Two of these a year close the top of a rover's boom from front and back, to keep stones and loose line out of the tether gear inside. Measured from the boom's centre line and up from the axle, two upright plates 10 mm thick have their edges 86 mm to the front and back, with M4 threads 74.5 mm either side of the middle at heights of 406 and 545 mm; a top plate, 216 mm wide and 171 mm deep with its corners cut off by 20 mm, ends at 580 mm, and the box below, 220 mm wide and 175 mm deep with square corners, ends at 370 mm. A hand may push with 100 N anywhere, and the whole must come off for service without disturbing the gear.

Each cover is half a box that pulls straight off after four screws. I cut and fold it from 1.5 mm 5052-H32; a moulding would need a tool for two pieces.

The back lies flat on the edges of the upright plates, with four 4.5 mm holes over their threads. Two 45 degree bends on each side, 28 mm apart across the corner, follow the top plate's cut corners with about 1.3 mm to spare. The sides stop 0.4 mm short of the middle, so the two halves meet with a gap of 0.8 mm and never jam. At 209 mm high, from 371 to 580, it leaves 1 mm to the box below along the flat faces. At the corners the box below is square, and a cut corner alone would leave a three-cornered hole with 17 mm sides, through which a stone of almost 10 mm or a loop of the 4 mm line could drop in. So a three-cornered tab, folded outward at the foot of each cut corner, lies over the hole. It reaches across the box's edge, 1 mm above it and 0.5 mm inside its outer faces, and comes off with the cover. A slit of 1 mm at each end frees its fold. I fold the tabs first, and let them hang past the end of the die for the 45 degree bends.

The worst push on a side is at the foot of its free edge, 86 mm from the back. A hand 80 mm wide, its load spreading upward at 45 degrees on the way to the back, bends 80 + 86 = 166 mm of the height, less the 3 mm that the tab's fold takes from the cut corner; that gives 100 x 86 / (163 x 1.5² / 6) = 141 MPa, about 0.73 of the 193 MPa yield. A thumb on the very tip of a tab is a little worse: 12.9 mm out from the sheet that carries it, on a fold 23.8 mm wide, it gives 100 x 12.9 / (23.8 x 1.5² / 6) = 145 MPa, about 0.75 of the yield.

The part in CadQuery (millimetres):

```python
"""Upper cover."""

from math import radians, sqrt, tan
import cadquery as cq

CLEAR = {3: 3.4, 4: 4.5, 5: 5.5, 6: 6.6, 8: 9}
BOOM_IN = 69.5
BOOM_T = 10
BOOM_HALF = 86
COVER_W, COVER_T, COVER_CHAMFER, COVER_SCREW_IN = 220, 1.5, 20, 20
COVERS = {"Lower cover": (182, 370), "Upper cover": (371, 580), "Drum hood": (122, 286)}


def both(v):
    return (-v, v)


def setback(angle, t, r=None):
    """From the outside corner of a bend to where its radius begins; the inside radius is one thickness, or r."""
    return (t + (r or t)) * tan(radians(abs(angle)) / 2)


def cover_screw_heights(name):
    low, high = COVERS[name]
    return (low + COVER_SCREW_IN + 15, high - COVER_SCREW_IN - 15)


def prism(inset, bottom):
    """The cover's outline, moved inward by inset, as a solid over its full height."""
    x, y = COVER_W / 2 - inset, BOOM_HALF + COVER_T - inset
    c = chamfer - inset * (2 - sqrt(2))
    return (
        cq.Workplane("XY", origin=(0, 0, low))
        .polyline([(-x, bottom), (x, bottom), (x, y - c), (x - c, y), (c - x, y), (-x, y - c)])
        .close()
        .extrude(high - low)
        .edges("|Z and (not <Y)")
        .fillet(2 * COVER_T - inset)
    )


name = "Upper cover"
chamfer = COVER_CHAMFER
low, high = COVERS[name]

# bent sheet, with rounded corners at the free ends of the sides
cover = prism(0, 0.4).cut(prism(COVER_T, -10)).edges("|X and <Y").fillet(1)

# a tab at the foot closes the square corner of the box below
slant = chamfer * sqrt(2) - 2 * setback(45, COVER_T)
foot, tab = setback(90, COVER_T), slant / 2 - 1
middle = (COVER_W / 2 - chamfer / 2, BOOM_HALF + COVER_T - chamfer / 2, low)
across = cq.Plane(origin=middle, xDir=(1, -1, 0), normal=(0, 0, 1))
along = cq.Plane(origin=middle, xDir=(1, 1, 0), normal=(1, -1, 0))

notch = cq.Workplane(across).center(0, -COVER_T / 2).rect(slant, COVER_T).extrude(foot)
leg = (
    cq.Workplane(across)
    .polyline([(-tab, COVER_T), (tab, COVER_T), (0, COVER_T + tab)])
    .close()
    .extrude(COVER_T)
    .edges("|Z")
    .edges(">(1,1,0)")
    .fillet(3)
)
inner, outer = COVER_T * sqrt(0.5), 2 * COVER_T * sqrt(0.5)
bend = (
    cq.Workplane(along)
    .moveTo(-COVER_T, foot)
    .threePointArc((COVER_T - outer, foot - outer), (COVER_T, 0))
    .lineTo(COVER_T, COVER_T)
    .threePointArc((COVER_T - inner, foot - inner), (0, foot))
    .close()
    .extrude(tab, both=True)
)
flange = bend.union(leg)
cover = cover.cut(notch).cut(notch.mirror("YZ"))
cover = cover.union(flange).union(flange.mirror("YZ"))

# screw holes into the booms
holes = (
    cq.Workplane("XZ", origin=(0, BOOM_HALF + COVER_T, 0))
    .pushPoints([(x, z) for x in both(BOOM_IN + BOOM_T / 2) for z in cover_screw_heights(name)])
    .circle(CLEAR[4] / 2)
    .extrude(COVER_T)
)
cover = cover.cut(holes)

result = cover
```
